Where the piston rod leaves a gripper's air cylinder, one small part must steady the rod and keep its lip seal in place.

- Datum: the cylinder's roof, with z going up into the wall. The seat is 25.4 mm in diameter and 4 mm deep.
- Above the seat a cone 1.5 mm long narrows from 23.3 mm to the seal's 22.2 mm bore. The seal should sit wholly in that bore, not on the cone.
- The rod is ground stainless steel, 15.85 mm, and slides 39.3 mm.
- The rod is also guided at both ends, by the piston's wear band and by a cross bar, so side load here is light.
- The piston comes within 1.2 mm of the roof.
- Air at up to 8.3 bar below; as the rod moves down, the seal's friction pushes the part out of its seat.
- Aluminium body, 500 a year.

A bush that also closes the seal's chamber saves a separate retainer. The outside is 25.45 mm, 0.05 mm over its seat, so the press fit holds it against the seal's drag. It ends flush with the roof, out of the piston's way.

A nose of 22 mm diameter carries on for another 1.5 mm. It fills the length of the cone and stops exactly where the straight bore begins, so the seal can't slip back onto the taper.

The bore is 15.95 mm. Pressing closes it by about 0.03 mm, which leaves 0.07 mm of play on the rod. That is loose for a main bearing but right here: the rod already has two guides, and a tight third one would fight them.

Phosphor bronze runs well on ground stainless steel. Bore, nose and outside are turned in one chucking, so they share an axis.

CAD program (CadQuery, mm):

```python
"""Rod bush."""

import cadquery as cq

INCH = 25.4
EDGE = 0.3  # broken edges, and the lead-in of small holes
SEAL_LEAD = 1.5
ROD_D = 15.85
BUSH_SEAT_D, BUSH_SEAT_L, BUSH_NOSE_D = 1 * INCH, 4, 22
BUSH_PRESS, BUSH_PLAY = 0.05, 0.1  # pressing takes up 0.03 of the play
BUSH_L = BUSH_SEAT_L + SEAL_LEAD

nose = (
    cq.Workplane("XY")
    .circle(BUSH_NOSE_D / 2)
    .extrude(BUSH_L)
    .faces(">Z")
    .edges()
    .chamfer(EDGE)
)

bush = (
    cq.Workplane("XY")
    .circle((BUSH_SEAT_D + BUSH_PRESS) / 2)
    .extrude(BUSH_SEAT_L)
    .edges("%CIRCLE")
    .chamfer(EDGE)
    .union(nose)
    .faces(">Z")
    .workplane()
    .hole(ROD_D + BUSH_PLAY)
    .edges(cq.selectors.RadiusNthSelector(0))
    .chamfer(EDGE)
)

result = bush
```
